- Covers the point where a power cable enters the side of a servo motor, and holds the cable against a tug.
- Datum: middle of the cap's front edge on the motor's flat; x rearward, z up. No more than 14 mm high.
- Cable: 7.4 mm, leaving forward at z = 5.5, in a rubber grommet 9.8 mm wide and 2.8 mm long. A rubber bed supports it from below as far as x = 9.
- Under the rim lies a rubber gasket, 1.25 mm thick, to be squeezed to 1.0 mm.
- M3 threads, 5 mm deep, at x = 6.3 and 24.3, y = ±17.8.
- Room inside for five cores that go down at x = 20, for a coil of spare core up to z = 9, and for a sixth core that ends under an earth screw at x = 15.3, y = 16, 3.6 mm high.
- Coolant and knocks; 20,000 a year.

The cap is a lid and a cable clamp at once, which saves a gland. Die-cast A380 forms both in one shot, with 1.5° of draft outside.

- It is 28.5 x 44 mm and 12 mm high. The 2 mm roof leaves 10 mm inside, for the coil's 9. It slopes down to the sides and the rear.
- A block behind the front wall has a channel with two ribs. They narrow it from 7.4 to 6.4 mm, so each bites 0.5 mm into the jacket as the front screws pull the cap down on the bed.
- The front opening is 9.3 mm wide and squeezes the grommet by 0.25 mm a side.
- Round stops at the four screws stand 1 mm below the rim. They meet the flat and set the gasket's squeeze.
- Between the screws the room widens into a bay on each side; one takes the earth screw.
- The screws sit in open recesses at z = 3.8, so an M3 x 8 reaches 4.2 mm into its thread.

The part in build123d (millimetres):

```python
"""Power cap."""

from math import radians, tan
from build123d import *

CAST_R = 0.5
CLEARANCE_D = {2: 2.4, 3: 3.4, 4: 4.5}
CAP_W, CAP_H, CAP_EAVES, CAP_TOP_W, CAP_DRAFT, CAP_WALL, CAP_RIDGE_R, CAP_KNEE_R = 44, 12, 8, 27, 1.5, 2, 0.8, 5
CAP_SCREW_Y = 17.8
CAP_SEAT_H = 3.8
CAP_RECESS_W = 6.6
GASKET_T, GASKET_SQUEEZE, CAP_STOP_D = 1, 0.25, 5.4
GROMMET_L = 2.8
GRIP_END = 9
GRIP_W = 12.6
GRIP_RIBS = (4.6, 7.4)
GRIP_RIB_W = 0.8
GRIP_BITE = 0.5
POWER = dict(at=87, length=28.5, corner=1.2, facet=0, brow=0.9, slope_from=20.5, screws=(6.3, 24.3), recesses=(6.3,), bay=(11.8, 18.8), grip=True,
             cable=7.4, cable_h=5.5, grommet=9.8, collar=1.5, hole_at=20)


def slope(depth, draft):
    return depth * tan(radians(draft))


UP = (Align.CENTER, Align.CENTER, Align.MIN)


def outline(points, plane=Plane.XY):
    """A closed outline through (x, y) or (x, y, corner radius)."""
    area = sum(a[0] * b[1] - b[0] * a[1] for a, b in zip(points, points[1:] + points[:1]))
    with BuildSketch() as sketch:
        Polygon(*[p[:2] for p in points][::1 if area > 0 else -1], align=None)
        for x, y, radius in (p for p in points if len(p) > 2):
            fillet(sketch.vertices().sort_by_distance((x, y, 0))[0], radius)
    return plane * sketch.face()


def circles(points, diameter, z=0):
    with BuildSketch(Plane.XY.offset(z)) as sketch:
        with Locations(*points):
            Circle(diameter / 2)
    return sketch.sketch


def drafted(sketch, amount, angle):
    """An extrusion whose sides lean in by the draft angle, away from the sketch."""
    prisms = []
    for face in sketch.faces():
        plane = Plane(face)
        with BuildPart() as prism:
            extrude(face, amount)
            draft(prism.faces().filter_by(plane, reverse=True), plane, angle if amount > 0 else -angle)
        prisms.append(prism.part)
    return prisms


def cap_holes(cap):
    return [(x, side * CAP_SCREW_Y) for x in cap["screws"] for side in (1, -1)]


def cap_roof(cap, drop=0):
    """What lies under the cap's roof: a flat top that slopes off to both sides and to the rear."""
    top, side, reach = CAP_H - drop, (CAP_H - CAP_EAVES) / (CAP_W - CAP_TOP_W) * 2, 14
    rear, knee = (CAP_H - CAP_EAVES) / (cap["length"] - cap["slope_from"]), cap["slope_from"] - drop / 4
    edge = CAP_TOP_W / 2 - drop / 4
    with BuildPart() as roof:
        extrude(outline([(-edge - reach, -1), (edge + reach, -1), (edge + reach, top - side * reach), (edge, top, CAP_RIDGE_R), (-edge, top, CAP_RIDGE_R),
                         (-edge - reach, top - side * reach)], Plane.YZ), 50, both=True)
        extrude(outline([(-5, -2), (knee + reach, -2), (knee + reach, top - rear * reach), (knee, top, CAP_KNEE_R - drop), (cap["brow"], top), (-5, top - 5 - cap["brow"])], Plane.XZ),
                50, both=True, mode=Mode.INTERSECT)
    return roof.part


def cap_plan(cap, inset=0, z=0):
    """The cap's foot, with round corners or with a facet on each."""
    front, rear, half, facet, radius = inset, cap["length"] - inset, CAP_W / 2 - inset, cap["facet"], cap["corner"]
    side = [(front, half - facet), (front + facet, half), (rear - facet, half), (rear, half - facet)] if facet else [(front, half), (rear, half)]
    return outline([(x, y, radius) for x, y in side] + [(x, -y, radius) for x, y in reversed(side)], Plane.XY.offset(z))


def cap_room(cap, z=0):
    """Plan of the room for the cores, with a bay on each side if there are two pairs of screws, and the clamp's block."""
    front, rear, half, bay = CAP_WALL + 0.2, cap["length"] - CAP_WALL - 0.2, CAP_SCREW_Y - CAP_RECESS_W / 2 - CAP_WALL, CAP_W / 2 - CAP_WALL - 0.2
    side = [(front, half, 1.5), (rear, half, 1.5)]
    if cap["bay"]:
        start, end = cap["bay"]
        side[1:1] = [(start, half, 2.5), (start, bay, 1.2), (end, bay, 1.2), (end, half, 2.5)]
    if cap["grip"]:
        side[:0] = [(GRIP_END, GRIP_W / 2, 1), (front, GRIP_W / 2, 1.5)]
    return outline(side + [(x, -y, r) for x, y, r in reversed(side)], Plane.XY.offset(z))


def arch(width, middle, x, foot=0):
    """A round-topped opening across the cable, at x."""
    with BuildSketch(Plane.YZ.offset(x)) as sketch:
        with Locations((0, middle)):
            Circle(width / 2)
        splay = slope(middle - foot, 5)
        Polygon((-width / 2 - splay, foot), (width / 2 + splay, foot), (width / 2, middle), (-width / 2, middle), align=None)
    return sketch.sketch


def grip_channel(cap):
    """The cable's way through the clamp's block; it narrows at each rib."""
    wide, narrow, half = cap["cable"], cap["cable"] - 2 * GRIP_BITE, GRIP_RIB_W / 2
    rib = [(-half - GRIP_BITE, wide), (-half, narrow), (half, narrow), (half + GRIP_BITE, wide)]
    stations = [(0, wide), *[(x + u, width) for x in GRIP_RIBS for u, width in rib], (GRIP_END + 1, wide)]
    with BuildPart() as channel:
        loft([arch(width, cap["cable_h"], x).face() for x, width in stations], ruled=True)
    return channel.part


cap = POWER

length, recess = cap["length"], CAP_RECESS_W / 2
with BuildPart() as room:
    add(drafted(cap_room(cap, GASKET_T), CAP_H - CAP_WALL - GASKET_T + 0.2, 3))
    add(cap_roof(cap, CAP_WALL), mode=Mode.INTERSECT)
    fillet([edge for face in room.faces() if face.normal_at().Z > 0.5 for edge in face.edges()
            if any(edge in wall.edges() for wall in room.faces() if abs(wall.normal_at().Z) < 0.2)], CAST_R)
with BuildPart() as shell:
    add(drafted(cap_plan(cap, z=GASKET_T), CAP_H, CAP_DRAFT))
    add(cap_roof(cap), mode=Mode.INTERSECT)
    add(room.part, mode=Mode.SUBTRACT)
    extrude(arch(cap["grommet"] - 2 * GASKET_SQUEEZE, cap["cable_h"], -1), GROMMET_L + 1, mode=Mode.SUBTRACT)
    if cap["grip"]:
        add(grip_channel(cap), mode=Mode.SUBTRACT)
    # recesses for the screws: open to the side, or to the rear as well
    wide = recess + slope(CAP_H - CAP_SEAT_H, 2.5)
    for x, y in cap_holes(cap):
        back, out = (x + wide if x in cap["recesses"] else length + 5), (1 if y > 0 else -1)
        plan = [(x - wide, y - out * wide, wide - 0.1), (back, y - out * wide, wide - 0.1), (back + 0.3, out * CAP_W), (x - wide - 0.3, out * CAP_W)]
        add(drafted(outline(plan, Plane.XY.offset(CAP_H)), CAP_SEAT_H - CAP_H, 2.5), mode=Mode.SUBTRACT)
    # stops that set the gasket's squeeze
    add(drafted(circles(cap_holes(cap), CAP_STOP_D, GASKET_T), -GASKET_T, 5))
    with Locations(*cap_holes(cap)):
        Cone(CLEARANCE_D[3] / 2, CLEARANCE_D[3] / 2 + slope(CAP_SEAT_H, 3), CAP_SEAT_H, align=UP, mode=Mode.SUBTRACT)

result = shell.part
```
